Seven low-voltage signals from a servo motor's encoder leave through a connector on top of its rear casting, sealed to IP65 at about 105 °C. The casting offers a flat 9.5 mm along the shaft and 21.2 across; from the window's centre (x along the shaft, y across, z up from the flat) the window is 4.2 x 8.2 mm with 1.6 mm corners, M2 threads lie at y ±7.4, and a sheet gasket 8.4 x 11.2 x 1.5 goes between them. Jack screws with round heads 3.5 mm across and 4.5 high hold the connector down and take the plug's own screws. The plug's nose is up to 5.6 x 7.6 mm, with corners rounded by at least 1.1 mm and a keyway in the middle of its +x side that clears a key 1.2 mm wide reaching in to x = 2.2; it meets seven 0.6 mm pins, 5 long, at 0.85 mm steps across and alternately 0.8 mm to either side; inside, wires are soldered on at least 6 mm below the flat. Height limit: 15 mm. A year's need is 50,000.

The body is moulded round its seven pins, and PA6-GF30 V0 holds them firmly. It does not bond to their metal, though, and heat and moisture can open a fine gap along each pin, so the moulding alone is not reliably sealed to IP65. A layer of thin epoxy rated for 105 °C, which bonds to both, therefore covers the floor inside the shroud, 0.4 mm deep, level with the tops of the pins' collars. That takes about 14 mm³ a socket, and the plug loses no depth, as the collars stand that high anyway. The epoxy is poured on the clean, dry floor after the wires are soldered on, so that the iron's heat can't loosen it.

A neck of 4 x 8 mm reaches 6.5 mm down through the window, with 0.1 mm to spare on each side. It carries the pins through the casting's wall, so that their tails, with the wires already soldered on, end in the room below. It also places the socket.

The underside is cut away by 1.15 mm over the gasket's width. The two ends left standing on the metal take the screws' force, so the 1.5 mm gasket is squeezed by a nominal 0.35.

The jack screws stand in wells whose floors are 2.6 mm up. Their heads end at 7.1, just under the 7.2 mm deck, where the plug's screws find them.

The shroud has 0.8 mm walls and rises to 11.6 mm, 2.4 above the pins' tips. The plug is guided before it touches a pin, and a key inside the shroud lets it in only one way round.

The model, in CadQuery:

```python
"""Encoder socket."""

import cadquery as cq

WAYS = 7
SIGNAL_BASE, SIGNAL_SHROUD = (9.2, 20.2, 7.2), (7.6, 9.6, 11.6)
SIGNAL_SCREWS, JACK_D = 14.8, 3.5  # two jack screws hold the socket down, and their heads take the plug's M2 screws
SIGNAL_EAR_T = 2.6
SIGNAL_WELL, SIGNAL_PIN_L = 4.2, 5  # the shroud guides the plug before it meets the pins
SIGNAL_WINDOW = (4.2, 8.2)
SIGNAL_WINDOW_R = 1.6
NECK_L, NECK_PLAY = 6.5, 0.2  # the socket's neck carries the contacts through the window
SIGNAL_STAGGER, SIGNAL_PITCH, SIGNAL_PIN = 0.8, 0.85, (0.6, 0.9, 1.1, 0.7)  # contact: pin, body, collar, tail
SOCKET_HOLE = 2.3
CONTACT_TAIL = 2
GASKET_ROOM = 1.15
SIGNAL_GASKET = (8.4, 11.2)


def slab(size, radius, height, angle, z=0, at=(0, 0)):
    """A rounded rectangle at height z, drawn out along z, its walls leaning in by the draft angle."""
    face = cq.Sketch().rect(size[0], size[1]).vertices().fillet(radius).reset()
    return cq.Workplane("XY", origin=(*at, z)).placeSketch(face).extrude(height, taper=angle)


SIGNAL_ENDS = [(0, j * SIGNAL_SCREWS / 2) for j in (-1, 1)]
SIGNAL_CONTACTS = [(SIGNAL_STAGGER * (-1) ** k, (k - WAYS // 2) * SIGNAL_PITCH) for k in range(WAYS)]
NECK = [s - NECK_PLAY for s in SIGNAL_WINDOW]


def gasket_gap():
    """Under the encoder socket, between its two feet; it is open at the sides, where the gasket bulges."""
    return slab((2 * SIGNAL_BASE[0], SIGNAL_GASKET[1] + 0.2), 1, GASKET_ROOM, 1)


def make_signal_contact():
    """A turned pin contact: its collar stands on z = 0, its waisted body is moulded into the socket, its solder tail hangs below."""
    pin, body, collar, tail = (d / 2 for d in SIGNAL_PIN)
    floor, length = SIGNAL_WELL + NECK_L, SIGNAL_PIN_L
    return (
        cq.Workplane("XZ")
        .polyline([(0, length), (pin / 2, length), (pin, length - pin), (pin, 0.4), (collar, 0.4), (collar, 0), (tail, 0), (tail, -floor / 2),
                   (body, -floor / 2), (body, -floor), (tail, -floor), (tail, -floor - CONTACT_TAIL), (0, -floor - CONTACT_TAIL)])
        .close()
        .revolve(360, (0, 0), (0, 1))
    )


deck, top, wall = SIGNAL_BASE[2], SIGNAL_SHROUD[2], 0.8
socket = (
    slab(SIGNAL_BASE, 1.6, deck, 0.6)
    .union(slab(SIGNAL_SHROUD, 2.2, top - deck, 1, deck))
    .cut(slab([s - 2 * wall for s in SIGNAL_SHROUD[:2]], 2.2 - wall, SIGNAL_WELL - top, 1, top))
    .union(slab((1.2, 1.2), 0.3, top - SIGNAL_WELL - 0.5, 1, SIGNAL_WELL, (SIGNAL_SHROUD[0] / 2 - wall - 0.2, 0)))  # key for the plug
)

# a well for each jack screw, whose head ends just under the deck
socket = socket.cut(
    cq.Workplane("XY", origin=(0, 0, deck))
    .pushPoints(SIGNAL_ENDS)
    .circle((JACK_D + 0.2) / 2)
    .extrude(SIGNAL_EAR_T - deck, taper=0.6)
)

# room for the gasket between the screws, and the neck, below which the tails are soldered
socket = socket.cut(gasket_gap()).union(slab(NECK, SIGNAL_WINDOW_R, -GASKET_ROOM - NECK_L, 0.5, GASKET_ROOM))
socket = socket.cut(cq.Workplane("XY").pushPoints(SIGNAL_ENDS).circle(SOCKET_HOLE / 2).extrude(deck))

# moulded in, then sealed with epoxy up to the collars' tops
contact = make_signal_contact().val()
for x, y in SIGNAL_CONTACTS:
    socket = socket.cut(cq.Workplane(obj=contact.moved(cq.Location(cq.Vector(x, y, SIGNAL_WELL)))))

result = socket
```
